Two identical members tie together the side plates of a tracked mower's frame, one at the nose and one at the tail.
- The plates' inner faces are 836 mm apart. The member is welded to both.
- At each end, a 40 mm wide, 30 mm high tube running fore and aft butts against its side. Across a steep slope that tube brings in 280 N m about the fore-and-aft axis.
- At the nose, a battery tray carrying 24 kg is welded to the rear face. Between the tray and the nose panel there are 39 mm fore and aft.
- At the tail, the floor of an equipment box rests on top.
- The frame is welded, then coated, and works outdoors in the wet.
- Quantity: 600 a year.

The moment at the ends bends this member in the vertical plane, so the section should stand upright. I use rectangular S235 tube, 50 mm high, 30 mm deep and 2.5 mm in the wall. Its section modulus is about 4,640 mm³, so 280 N m gives 60 MPa, a quarter of the yield strength.

The 30 mm depth fits the 39 mm at the nose. The 50 mm side also covers the full height of the 30 mm high tubes that butt against it.

Stock tube needs only two square saw cuts, at 836 mm. Welding the ends to the plates closes it, so a 4 mm hole in the middle of the underside vents the hot air. There it lies away from the ends, where the moment enters.

The model, in CadQuery:

```python
"""Cross tube."""

import cadquery as cq

SIDE_IN = 418
CROSS, CROSS_WALL, CROSS_R = (30, 50), 2.5, 4
CROSS_VENT = 4


def box_tube(size, wall, r, length):
    outer = cq.Workplane("XY").box(length, size[0], size[1]).edges("|X").fillet(r)
    inner = (
        cq.Workplane("XY")
        .box(length, size[0] - 2 * wall, size[1] - 2 * wall)
        .edges("|X")
        .fillet(r - wall)
    )
    return outer.cut(inner)


vent = (
    cq.Workplane("XY")
    .workplane(offset=-CROSS[1] / 2)
    .circle(CROSS_VENT / 2)
    .extrude(CROSS_WALL)
)

result = box_tube(CROSS, CROSS_WALL, CROSS_R, 2 * SIDE_IN).cut(vent)
```
